A 6.6 kg battery pack slides down into a drone between two guides; this is the left one, which must also lock the pack by itself and let it go at the push of a thumb. Taking the pack's underside and mid-plane as zero (forward positive) and the guide's flat mounting plane as depth zero, the pack's tongue is 60.6 mm wide, 198 mm tall and ends at depth 13 mm, with a lug 58 mm wide at heights 192 to 198 mm that reaches depth 3.5 mm, while the pack's body starts at 22 mm. From the mid-plane to 35 mm forward of it and above 130 mm, the space behind the mounting plane is free. M5 bolts come through at (−3.0, 108.8), (4.3, 71.5), (−20.6, 184.0) and (−25.4, 162.5), nuts with 12 mm washers need room at (16.7, 112.6), (23.9, 75.3), (−22.6, 105.0) and (−15.3, 67.7), the pack may lift with 65 N, and 20,000 guides are made a year.

Channel, end stop and spring catch can be one moulding, so I use PA6-GF30, parted at the flat back.

The channel is 68 mm wide and 21 mm deep with 3 mm walls. That leaves 62 mm at its mouth for the 60.6 mm tongue and stops 1 mm short of the pack's body. The closed lower end carries the pack. Four low ribs stiffen the back wall and stay 3 mm clear of the tongue. Holes of 13 mm let the neighbour's nuts and washers through.

Two slits free a strip of the back wall, 20 mm wide, which runs on above the channel as a thumb tab. Its barb sits 0.4 mm above the seated lug. To pass the lug it bends back 3 mm over a length of 46 mm, a strain of 1.5 × 3 × 3 / 46² = 0.6%, which this nylon stands repeatedly. The barb's top slopes, so the pack opens the catch on its way down.

The part in CadQuery (millimetres):

```python
"""Guide left. A tongue of its back wall snaps over the battery; a thumb bends it outward.
x runs forward from the pack's mid-plane, z is the depth, and the pack's underside lies at y = 348."""

from math import cos, radians, sin, tan
import cadquery as cq

DRAFT = 1.0
FINE_DRAFT = 0.6                      # on the barb
COVE = 1.1                            # radius in the inside corners
PIVOT, LEAN = (207, -390, 494), 12.5
INNER_X = 150
RAIL_START, RAIL_SLOPE = (-326, 445), -11
RAIL_BOLT_Y, RAIL_BOLTS = 19, {"front": (16, 56), "guide": (36,)}
BATTERY_Y = -290
BATTERY_LOW = 348
GUIDE_W, GUIDE_TOP, GUIDE_DEPTH, GUIDE_WALL = 68, 556, 21, 3
TONGUE_TOP, CATCH_X, CATCH_W, CATCH_ROOT, CATCH_BARB = 546, 12, 20, 500, 3.5
CLIP_Y = 126
CLIP_BOLTS = (11, -11)


def oblong(w, h, r):
    return cq.Sketch().rect(w, h).vertices().fillet(r)


RAIL = cq.Plane(
    origin=(INNER_X, *RAIL_START),
    xDir=(0, cos(radians(RAIL_SLOPE)), sin(radians(RAIL_SLOPE))),
    normal=(1, 0, 0),
)
GUIDE = cq.Plane(origin=(INNER_X, BATTERY_Y, 0), xDir=(0, -1, 0), normal=(-1, 0, 0))
FORK = cq.Plane(origin=PIVOT, xDir=(1, 0, 0), normal=(0, -sin(radians(LEAN)), cos(radians(LEAN))))


def local(frame, *point):
    """Where a point of that frame lies on the guide."""
    p = GUIDE.toLocalCoords(frame.toWorldCoords(point))
    return (p.x, p.y)


def clip_bolts():
    return [local(FORK, INNER_X - PIVOT[0], CLIP_Y, y) for y in CLIP_BOLTS]


def rail_bolts(end):
    return [local(RAIL, x, j * RAIL_BOLT_Y, 0) for x in RAIL_BOLTS[end] for j in (1, -1)]


low = BATTERY_LOW - GUIDE_WALL
guide = (
    cq.Workplane("XY", origin=(0, (GUIDE_TOP + low) / 2, 0))
    .placeSketch(oblong(GUIDE_W, GUIDE_TOP - low, 5))
    .extrude(GUIDE_DEPTH, taper=DRAFT)
)

# The mouth narrows towards the back wall
mouth = GUIDE_W / 2 - GUIDE_WALL
floor = BATTERY_LOW - (GUIDE_DEPTH - 13) * tan(radians(DRAFT))
end = GUIDE_TOP + 9
guide = guide.cut(
    cq.Workplane("YX", origin=(0, (floor + end) / 2, GUIDE_DEPTH))
    .rect(end - floor, 2 * mouth)
    .extrude(GUIDE_DEPTH - GUIDE_WALL, taper=DRAFT)
)

# Ribs across the back wall
guide = guide.union(
    cq.Workplane("XY", origin=(0, 0, GUIDE_WALL))
    .pushPoints([(0, y) for y in (376, 402, 474, 494)])
    .rect(GUIDE_W - 4, 2)
    .extrude(7, taper=DRAFT)
)

# Inside corners: around the back wall and up the ribs' ends, then the mouth's two deep corners
x, y0, y1 = mouth + 0.5, low + 1.5, GUIDE_TOP - 6
guide = guide.edges(
    cq.selectors.BoxSelector((-x, y0, GUIDE_WALL - 0.1), (x, y1, GUIDE_WALL + 6))
    + cq.selectors.BoxSelector((-x, y0, 11), (x, y1, 13))
).fillet(COVE)

# Bolt holes, through the back wall only
for points, d in ((rail_bolts("front"), 13), (rail_bolts("guide") + clip_bolts(), 5.5)):
    guide = guide.cut(cq.Workplane("XY").pushPoints(points).circle(d / 2).extrude(GUIDE_WALL))

# Tongue, freed by a slot on each side
guide = guide.union(
    cq.Workplane("XY", origin=(CATCH_X, GUIDE_TOP + 2, 0))
    .placeSketch(oblong(CATCH_W, 20, 3))
    .extrude(GUIDE_WALL, taper=DRAFT)
)
for i in (1, -1):
    guide = guide.cut(
        cq.Workplane("YX", origin=(CATCH_X + i * (CATCH_W / 2 + 1.2), CATCH_ROOT + 40, GUIDE_WALL))
        .placeSketch(oblong(80, 2.4, 1))
        .extrude(GUIDE_WALL, taper=DRAFT)
    )

# Barb, sloping down to the tongue's end
slope = (
    cq.Workplane("YZ", origin=(CATCH_X, 0, 0))
    .polyline([(TONGUE_TOP, GUIDE_WALL), (TONGUE_TOP + 9, GUIDE_WALL), (TONGUE_TOP, GUIDE_WALL + 4.5)])
    .close()
    .extrude(CATCH_W / 2, both=True)
)
barb = (
    cq.Workplane("XY", origin=(CATCH_X, TONGUE_TOP + 4.9, GUIDE_WALL))
    .rect(CATCH_W - 4, 9)
    .extrude(CATCH_BARB, taper=FINE_DRAFT)
    .intersect(slope)
)

result = guide.union(barb)
```
